Design the rear cover that protects a servo motor's encoder and carries its connector. Datum: the shaft axis and the flat face that the cover closes on.

- That face has a locating ridge 89.6 mm across and 3 mm high, and four M4 threads on a 108 mm circle at 45°. A gasket squeezed to 0.8 mm lies between.
- The encoder is 76 mm across; leads run round it to a radius of 40 mm, and lead loops reach 42.5 mm behind the face.
- The connector points straight up, centred 25 mm behind the face. It has a 38.1 mm square flange, four M3 screws on a 29.4 mm square and a 28.5 mm sleeve. Its solder cups reach 11 mm below its seat and must clear the encoder.

Stay within 80 mm behind the face and 90 mm from the axis. IP67, coolant splash, occasional knocks. 4,000 a year.

A round drum covers the encoder, and a square-sided tower on top carries the connector. One die casting in A380 makes both without a joint to seal, and 4,000 a year supports the die.

The drum is 96 mm across with 3 mm walls, so its 90 mm mouth fits over the 89.6 mm ridge. It is 45.5 mm long, which leaves under 1 mm behind the lead loops. The walls have 1.5° of draft. A foot 4.5 mm thick, with four ears, spreads the screws' load on the gasket.

The tower is 42 mm wide for the 38.1 mm flange. Its roof is cast with stock and milled flat 63 mm above the axis, so the cups end well above the encoder. The roof stays over 5 mm thick where the four M3 threads pass through it. The sleeve's hole is 29.5 mm. The M3 and the M4 threads all go right through to the inside, so for IP67 each of the eight screws needs a bonded seal under its head, and the connector a gasket under its flange.

CAD program (build123d, mm):

```python
"""Encoder cover.

Z points to the rear and Y up, from the shaft axis and the cover's own foot, which lies 0.8 mm (the gasket) behind the face it closes on.
A size that ends in _AT is a distance behind the motor's mounting face; the face that the cover closes on is at ENCODER_AT.
"""

from math import cos, radians, sin, tan
from build123d import *

PITCH = {3: 0.5, 4: 0.7, 5: 0.8, 6: 1.0, 10: 1.5, 12: 1.75}
CLEAR = {3: 3.4, 4: 4.5, 5: 5.5, 6: 6.6, 10: 11.0}
DRAFT = 1.0
GASKET_GAP = 0.8
FLANGE_T = 18.0
HOUSING_L = 160.0
REAR_AT = FLANGE_T + HOUSING_L
DRUM_L = 37.0
COVER_AT = REAR_AT + DRUM_L
COVER_L = 15.0
ENCODER_AT = COVER_AT + COVER_L
CAP_AT = ENCODER_AT + GASKET_GAP
CAP_D, CAP_L, CAP_WALL, CAP_DRAFT, CAP_FOOT_W, CAP_FOOT_T = 96.0, 45.5, 3.0, 1.5, 2.5, 4.5
CAP_PCD, CAP_M, CAP_EAR_D = 108.0, 4, 11.0
TOWER_W, TOWER_TOP, TOWER_ROOF, TOWER_CORNER, CAP_EDGE = 42.0, 63.0, 6.0, 3.5, 2.0
POWER_SHELL = (44.5, 34.9, 38.1, 20.6, 35.0, 3.6, 2.5)
SIGNAL_AT, SIGNAL_SHELL = 255.0, (38.1, 29.4, 31.8, 19.1, 28.5, 1.6, 7.0)  # MS3102A20-29P
SLEEVE_PLAY = 1.0
UP = (Align.CENTER, Align.CENTER, Align.MIN)


def polar(radius, angle):
    return radius * cos(radians(angle)), radius * sin(radians(angle))


def circle_of(pcd, count, start=0.0):
    return [polar(pcd / 2, start + 360 * k / count) for k in range(count)]


def corners(width, length):
    return [(sx * width / 2, sy * length / 2) for sx, sy in ((1, 1), (-1, 1), (-1, -1), (1, -1))]


def lean(height, angle=DRAFT):
    return height * tan(radians(angle))


CAP_SCREWS = circle_of(CAP_PCD, 4, 45)
POWER_SCREWS, SIGNAL_SCREWS = (corners(shell[1], shell[1]) for shell in (POWER_SHELL, SIGNAL_SHELL))


def holes(places, d, z0, z1, plane=Plane.XY):
    with Locations(*[plane.location * Pos(x, y, min(z0, z1)) for x, y in places]):
        Cylinder(d / 2, abs(z1 - z0), align=UP, mode=Mode.SUBTRACT)


def tapped(places, m, z0, z1, run_out=0.0, plane=Plane.XY):
    """Threads from z0 to z1; a blind one is drilled run_out deeper."""
    holes(places, m, z0, z1, plane)
    if run_out:
        holes(places, tap_drill(m), z1, z1 + (run_out if z1 > z0 else -run_out), plane)


def tap_drill(m):
    return round(m - PITCH[m] + 0.001, 1) if m != 12 else 10.2


def cones(places, d, z0, z1, angle, mode=Mode.ADD):
    """Drafted bosses or cored holes, d across at z0."""
    radii = [d / 2, d / 2 - lean(abs(z1 - z0), angle)]
    with Locations(*[(x, y, min(z0, z1)) for x, y in places]):
        Cone(*(radii if z1 > z0 else radii[::-1]), abs(z1 - z0), align=UP, mode=mode)


TOP = Plane(origin=(0, 0, 0), x_dir=(-1, 0, 0), z_dir=(0, 1, 0))  # looks down on a piece of the axis; its Y runs to the rear


def cap_body(grow, top, length, edge=0.0):
    """Drum and tower, drafted, and rounded at the far end."""
    with BuildPart() as body:
        cones([(0, 0)], CAP_D + 2 * grow, 0, length, CAP_DRAFT)
        with BuildSketch():
            with Locations((0, top / 2)):
                RectangleRounded(TOWER_W + 2 * grow, top, TOWER_CORNER)
        extrude(amount=length, taper=CAP_DRAFT)
        if edge:
            fillet(body.edges().group_by(Axis.Z)[-1], edge)
    return body.part


def encoder_cover_casting():
    """The cover as it leaves the die, with stock on the tower's roof."""
    with BuildPart() as casting:
        add(cap_body(0, TOWER_TOP + 1.8, CAP_L, CAP_EDGE))
        add(cap_body(CAP_FOOT_W, TOWER_TOP + 2, CAP_FOOT_T))
        with BuildSketch() as ears:
            with PolarLocations(CAP_PCD / 2 - 3, 4, 45):
                SlotCenterToCenter(6, CAP_EAR_D)
        for ear in ears.faces():
            extrude(ear, CAP_FOOT_T, dir=(0, 0, 1), taper=3)
        add(cap_body(-CAP_WALL, TOWER_TOP + 1.2 - TOWER_ROOF, CAP_L - CAP_WALL, 1), mode=Mode.SUBTRACT)
    return casting.part


station = SIGNAL_AT - CAP_AT
with BuildPart() as cover:
    add(encoder_cover_casting())
    split(bisect_by=TOP.offset(TOWER_TOP), keep=Keep.BOTTOM)
    holes(CAP_SCREWS, CLEAR[CAP_M], 0, CAP_FOOT_T)
    holes([(0, station)], SIGNAL_SHELL[4] + SLEEVE_PLAY, TOWER_TOP, TOWER_TOP - TOWER_ROOF - 1, TOP)
    tapped([(x, station + y) for x, y in SIGNAL_SCREWS], 3, TOWER_TOP, TOWER_TOP - TOWER_ROOF - 1, plane=TOP)

result = cover.part
```
